We need a spur wheel that drives the bend axis of a robot's wrist, 200 a year. Its pinion has 20 teeth of module 2, 18 mm wide, on a centre distance of 88 mm; the wheel must turn 3.4 times slower and take 61 N m at peak, in oil, at up to about 1,200 rpm. Take distances forward from the front face of the plate behind it. The pinion's teeth lie from 3 to 21. The wheel sits on a tube shaft with an external spline (30 mm over its tips, module 0.8, 35 teeth), between a shoulder at 21 and a snap ring at -12. The shaft's rear end is to run in a ball bearing, 45 x 68 x 12, that lies in the plate from -12 to 0. Another wheel's shaft turns from 22 onward, and the room is 150 mm wide.

Ratio and centre distance leave 68 teeth of module 2, with a tip diameter of 140 mm, which clears the room by 5 mm all round. The teeth are 18 mm wide like the pinion's. At peak they carry 61 / 0.068 = 900 N.

A smaller bearing could sit on the tube itself, but this one's 45 mm bore leaves room for a hub, so wheel and journal are one piece. The hub is ground to 45.011 mm over 12 mm, and a 50 mm collar, 3 mm long, keeps the bearing off the teeth. Overall the wheel is 33 mm long and exactly fills the space from ring to shoulder.

It is turned from 16MnCr5, broached for the spline and hobbed. Case-hardening gives hard flanks over a tough core; the hub is ground afterwards and the teeth honed last. Each tooth is thinned by 0.08 mm for backlash.

The part in CadQuery (millimetres):

```python
"""A5 wheel, which drives the bend axis. z = 0 is the rear of its teeth, 3 mm forward of the plate's front face."""

import math
import cadquery as cq


class Gear:
    """Involute teeth, of a gear or a spline."""

    def __init__(self, module, teeth, shift=0, backlash=0.08):  # after honing
        self.module, self.teeth, self.shift, self.backlash = module, teeth, shift, backlash
        self.r = module * teeth / 2
        self.tip = round(self.r + module * (1 + shift), 6)
        self.root = self.tip - 2.25 * module


def polar(r, angle):
    return r * math.cos(math.radians(angle)), r * math.sin(math.radians(angle))


LEAD = 0.6  # lead-in chamfer
K5 = 0.011  # ground shafts, in bearings and keyed hubs, are so much over size
SPLINE_30 = Gear(0.8, 35, shift=0.25, backlash=0)  # centred on its tips
BEARING_BORE, BEARING_WIDTH = 45, 12  # 6909
WRIST_WHEEL = Gear(2, 68)
WIDTH = 18
HOUSING_X = -665
A5_WHEEL_X = HOUSING_X + 3
A5_HUB_X = HOUSING_X - BEARING_WIDTH  # the end of the hub on which this wheel runs


def half_tooth(gear, r):
    """The angle from the middle of a tooth to its flank, at a radius."""
    base = gear.r * math.cos(math.radians(20))
    involute = lambda r: math.tan(math.acos(base / r)) - math.acos(base / r)
    thickness = gear.module * (math.pi / 2 + 2 * gear.shift * math.tan(math.radians(20))) - gear.backlash
    return math.degrees(thickness / (2 * gear.r) + involute(gear.r) - involute(r))


def toothed(gear, tip, z=0):
    """The outline of involute teeth, the first on +x."""
    root, middle, half = gear.root, (2 * gear.root + tip) / 3, lambda r: half_tooth(gear, r)
    pitch = 360 / gear.teeth
    outline = cq.Workplane("XY", origin=(0, 0, z)).moveTo(*polar(root, -half(root)))
    for a in (k * pitch for k in range(gear.teeth)):
        outline = (
            outline
            .threePointArc(polar(middle, a - half(middle)), polar(tip, a - half(tip)))
            .threePointArc(polar(tip, a), polar(tip, a + half(tip)))
            .threePointArc(polar(middle, a + half(middle)), polar(root, a + half(root)))
            .threePointArc(polar(root, a + pitch / 2), polar(root, a + pitch - half(root)))
        )
    return outline.close()


start, shoulder = A5_HUB_X - A5_WHEEL_X, HOUSING_X - A5_WHEEL_X
hub = (BEARING_BORE + K5) / 2
bore = SPLINE_30.tip - 1.5 * SPLINE_30.module  # before it is broached

# The blank, with lead-ins at both ends
wheel = (
    cq.Workplane("XZ")
    .polyline([
        (hub - LEAD, start), (hub, start + LEAD), (hub, shoulder),
        (50 / 2, shoulder), (50 / 2, 0),
        (WRIST_WHEEL.tip, 0), (WRIST_WHEEL.tip, WIDTH - LEAD), (WRIST_WHEEL.tip - LEAD, WIDTH),
        (bore + LEAD, WIDTH), (bore, WIDTH - LEAD), (bore, start + LEAD), (bore + LEAD, start),
    ])
    .close()
    .revolve(360, (0, 0), (0, 1))
)

# The gaps between the teeth
gaps = (
    cq.Workplane("XY")
    .circle(WRIST_WHEEL.tip + 2)
    .extrude(WIDTH)
    .cut(toothed(WRIST_WHEEL, WRIST_WHEEL.tip + 0.1).extrude(WIDTH))
)
wheel = wheel.cut(gaps)

# The spline
result = wheel.cut(toothed(SPLINE_30, SPLINE_30.tip, start).extrude(WIDTH - start))
```
